Design the top cover of a robotic pool cleaner, 10,000 a year. It closes the filtered-water chamber and carries the outlet, by which the robot is also hauled up. Heights are from the deck it stands on; x, y from the centre, in mm.

- Six 4.2 mm screws from below at (±132, ±128), (24, 150), (-24, -150), out of cups 12 high.
- Sponge seal 3 wide and 3 thick, centre line 292 x 220, free top at 24, to be squeezed by about a third.
- Outlet collar, 87 across, seated at 55; four 3.5 mm screws on radius 40.2 at 69, 141, 249 and 321 degrees; a 64 mm throat passes through.
- Handle posts, 21 wide, rise at x ±60 from y 172; their feet, 17 high, run in under the edge.
- Deck ribs, 2.2 thick, stand 12.5 to each side of the posts' middles and cross under the rear edge, 16 high there.
- Trim stands at x ±156.7 mid-side; bumper at y ±174 mid-end.
- 150 N upward on the collar; up to 0.05 bar of suction beneath.
- Sun, chlorine, and in full view.

ASA keeps its colour in sun, and at this volume an injection mould with a finely grained cavity gives the visible face; a polish would show the sinks over the screw bosses, whose walls are as thick as the shell. The lid is a shell 3 mm thick, measured upright, on a dome of 640 mm radius; on the steep flanks of the corner ridges that leaves 2.2 mm. The dome carries the suction as a membrane: 0.005 x 640 / (2 x 3) = 0.53 MPa. This is compression, so buckling decides: a perfect sphere of ASA (2000 MPa) gives way at 1.2 x 2000 x (3 / 640)² = 0.053 MPa, and a real one at about a fifth of that, 0.011 MPa, which is twice the suction.

The outlet sits on a flat seat 3.5 mm thick, with a 64.6 mm hole for the throat. Six bosses grow down from the shell to the screw cups, so no screw shows. The 150 N lift is 25 N for each if they share it.

A tongue 1.4 mm thick at its edge follows the seal's centre line and ends 0.9 mm below the seal's free top, which squeezes the 3 mm sponge by 30%. Notches in the rear edge pass the handle posts, their feet and the deck's ribs. A raised oval panel and four corner ridges shape the top.

CAD program (CadQuery, mm):

```python
"""Lid. The deck, from which the brief counts heights, is at z = 150 here."""

import math
import cadquery as cq

DRAFT = 1.0
SLIM_DRAFT = 0.6  # tongue, bosses, pilots and notches
WALL = 3.0
BOSS_D = 8.6
PILOT = 3.3
SMALL_CLEAR = 3.9
LID_PLAN = (121, 140, 46, 156, 173)
LID_TOP, LID_R = 205, 640
OVAL, OVAL_STEP = (76, 121), 1.5
RIDGE_FROM, RIDGE_TO, RIDGE_H, RIDGE_W = (82, 90), (160, 166), 12, (17, 28)
DECK_Z, DECK_T = 147, 3
DECK_TOP = DECK_Z + DECK_T
TUB_X = 143
TUB_Y = 107
TUB_R = 4
TUB_TOP = 171
TUB_WALL = 3.2
LEDGE_Z = 30
RIM_SEAL, TONGUE_T, TONGUE_SINK = 3, 1.4, 0.9
LID_SCREWS = [(132, 128), (-132, 128), (132, -128), (-132, -128), (24, 150), (-24, -150)]
CUP_H = 12
DECK_RIB_OFFSET = 12.5
POST_X = 60
POST_W = 21
POST_FRONT = 172
FOOT_H = 17
SEAT_Z, SEAT_UNDER, DOME_Z = 205, 201.5, 211
DUCT_R = 29.6
DUCT_WALL = 2.4
DUCT_BOTTOM = 193
COLLAR_R = 43.5
COLLAR_SCREW_R, COLLAR_SCREWS = 40.2, (54, 126, 234, 306)
BAIL_TURN = 15


def run(length, angle=DRAFT):
    """How far a drafted face moves over its length."""
    return abs(length) * math.tan(math.radians(angle))


def peg(d, z0, z1, angle=DRAFT):
    """A round post on Z, d across at z0, narrowing toward z1."""
    if not angle:
        return cq.Workplane(origin=(0, 0, z0)).circle(d / 2).extrude(z1 - z0)
    return cq.Workplane(obj=cq.Solid.makeCone(d / 2, d / 2 - run(z1 - z0, angle), z1 - z0, cq.Vector(0, 0, z0)))


def oblong(w, l, r):
    sketch = cq.Sketch().rect(w, l)
    return sketch.vertices().fillet(r) if r else sketch


def pad(w, l, r, z0, z1, angle=DRAFT):
    """A block on Z with round corners, w by l at z0, narrowing toward z1."""
    less = run(z1 - z0, angle)
    end = oblong(w - 2 * less, l - 2 * less, r and max(r - less, 0.3))
    return (
        cq.Workplane(origin=(0, 0, z0))
        .placeSketch(oblong(w, l, r), end.moved(cq.Location((0, 0, z1 - z0))))
        .loft(ruled=True)
    )


def polar(r, angle):
    return cq.Vector(r * math.cos(math.radians(angle)), r * math.sin(math.radians(angle)), 0)


def waisted(plan, grow=0.0, z=0.0):
    """A waisted outline: hollow sides, round corners, hollow ends."""
    cx, cy, r, a, b = plan
    r, a, b = r + grow, a + grow, b + grow
    side, end = (((c - waist) ** 2 + other**2 - r**2) / (2 * (r + c - waist)) for c, other, waist in ((cx, cy, a), (cy, cx, b)))
    centre = cq.Vector(cx, cy, 0)
    p = centre + (cq.Vector(a + side, 0, 0) - centre).normalized() * r
    q = centre + (cq.Vector(0, b + end, 0) - centre).normalized() * r
    middle = centre + polar(r, 45)
    half = [(a, 0), (p.x, p.y), (middle.x, middle.y), (q.x, q.y), (0, b), (-q.x, q.y), (-middle.x, middle.y), (-p.x, p.y)]
    ring = [cq.Vector(x, y, z) for x, y in half] + [cq.Vector(-x, -y, z) for x, y in half]
    return cq.Wire.assembleEdges([cq.Edge.makeThreePointArc(ring[k - 1], ring[k], ring[k + 1]) for k in range(0, 16, 2)])


def waisted_block(plan, z0, z1, grow=0.0, angle=DRAFT):
    wires = [waisted(plan, grow, z0), waisted(plan, grow - run(z1 - z0, angle), z1)]
    return cq.Workplane(obj=cq.Solid.makeLoft(wires, True))


def lid_ball(lift):
    """The lid's plain dome, lifted, as a solid."""
    top, middle, rim = ((LID_R * math.sin(t), LID_TOP - LID_R + lift + LID_R * math.cos(t)) for t in (0, 0.22, 0.44))
    return (
        cq.Workplane("XZ")
        .lineTo(rim[0], 0)
        .lineTo(*rim)
        .threePointArc(middle, top)
        .close()
        .revolve(360, (0, 0, 0), (0, 1, 0))
        .rotate((0, 0, 0), (0, 0, 1), 80)
    )


def post_notches():
    notch = pad(POST_W + 1, 18, 0, DECK_Z, LID_TOP, -SLIM_DRAFT)
    return [notch.translate((x, POST_FRONT + 7.5, 0)) for x in (POST_X, -POST_X)]


def rib_notches():
    """The deck's ribs pass under lid and bumper beside each post"""
    notch = pad(2 * DECK_RIB_OFFSET + 4, 30, 0, DECK_Z, DECK_TOP + FOOT_H + 0.5, SLIM_DRAFT)
    return [notch.translate((x, POST_FRONT + 8, 0)) for x in (POST_X, -POST_X)]


def lid_height(x, y):
    """The dome, with a ridge that swells toward each corner."""
    line = cq.Vector(*RIDGE_TO, 0) - cq.Vector(*RIDGE_FROM, 0)
    spot = cq.Vector(abs(x), abs(y), 0) - cq.Vector(*RIDGE_FROM, 0)
    along = min(max(spot.dot(line) / line.Length**2, 0), 1)
    across = min(abs(spot.cross(line).z) / line.Length / (RIDGE_W[0] + along * (RIDGE_W[1] - RIDGE_W[0])), 1)
    ridge = RIDGE_H * math.sin(math.pi * along) ** 1.5 * math.cos(math.pi / 2 * across) ** 2
    return LID_TOP - LID_R + math.sqrt(LID_R**2 - x**2 - y**2) + ridge


def skin_section(y):
    """The outline at y of a block with the lid's outer skin on top."""
    across = range(-175, 176, 5)
    points = [cq.Vector(x, y, lid_height(x, y)) for x in across]
    top = cq.Edge.makeSpline(points, parameters=[float(x) for x in across])
    floor = DECK_TOP - 50
    rest = cq.Wire.makePolygon([points[-1], cq.Vector(across[-1], y, floor), cq.Vector(across[0], y, floor), points[0]])
    return cq.Wire.assembleEdges([top, *rest.Edges()])


def lid_skin():
    """A block with the lid's outer skin on top."""
    return cq.Workplane(obj=cq.Solid.makeLoft([skin_section(y) for y in range(-195, 197, 5)]))


def lid_body(depth):
    """All that lies depth or more under the lid's outer skin."""
    below = lid_skin().translate((0, 0, -depth))
    oval = cq.Workplane(origin=(0, 0, DECK_TOP + 20)).ellipse(OVAL[0] - depth, OVAL[1] - depth).extrude(60)
    return below.intersect(waisted_block(LID_PLAN, DECK_TOP - bool(depth), LID_TOP + 5, -depth)).union(
        oval.intersect(lid_ball(OVAL_STEP - depth))
    )


def collar_screws():
    return [polar(COLLAR_SCREW_R, BAIL_TURN + angle) for angle in COLLAR_SCREWS]


def make_lid():
    tongue = rim_ring(TONGUE_T, TUB_TOP + RIM_SEAL - TONGUE_SINK, LID_TOP + 5, -SLIM_DRAFT)  # it sinks into the seal on the chassis's rim
    lid = (
        lid_body(0)
        .cut(lid_body(WALL).cut(tongue))
        .union(peg(2 * COLLAR_R + 4, SEAT_UNDER, SEAT_Z - 1.5, 0))  # flat seats for the outlet and its screws
        .cut(peg(2 * COLLAR_R + 1, SEAT_Z - 0.4, LID_TOP + 5, 0))
        .union(peg(2 * COLLAR_R + 1, SEAT_Z - 1, SEAT_Z, 0))
        .cut(peg(2 * (DUCT_R + DUCT_WALL) + 0.6, DUCT_BOTTOM, DOME_Z, 0))
    )
    for spot in collar_screws():
        lid = lid.cut(peg(SMALL_CLEAR, DUCT_BOTTOM, DOME_Z, 0).translate(spot))
    for x, y in LID_SCREWS:
        height = lid_height(x, y)
        in_wall = cq.Plane(
            origin=(x, y, height - WALL / 2),
            normal=(height - lid_height(x + 1, y), height - lid_height(x, y + 1), 1),
        )
        boss = peg(BOSS_D, DECK_TOP + CUP_H, LID_TOP, -SLIM_DRAFT).translate((x, y, 0))
        lid = lid.union(boss.cut(cq.Workplane(in_wall).rect(60, 60).extrude(60)))
        lid = lid.cut(peg(PILOT, DECK_TOP + CUP_H, height - WALL - 1, SLIM_DRAFT).translate((x, y, 0)))
    for notch in [*post_notches(), *rib_notches()]:
        lid = lid.cut(notch)
    return lid


def tub_inside(z):
    """Where the inner face of the chassis's side wall stands at a height."""
    return TUB_X + run(z - LEDGE_Z, SLIM_DRAFT)


def tub(grow, z0, z1, angle=-SLIM_DRAFT):
    """A block with the plan that the chamber has inside at LEDGE_Z, grown on each side."""
    return pad(2 * (TUB_X + grow), 2 * (TUB_Y + grow), TUB_R + grow, z0, z1, angle)


def rim_ring(width, z0, z1, angle):
    """A ring over the middle of the chassis's rim."""
    middle = tub_inside(TUB_TOP) - TUB_X + TUB_WALL / 2
    return tub(middle + width / 2, z0, z1, angle).cut(tub(middle - width / 2, z0, z1, -angle))


result = make_lid()
```
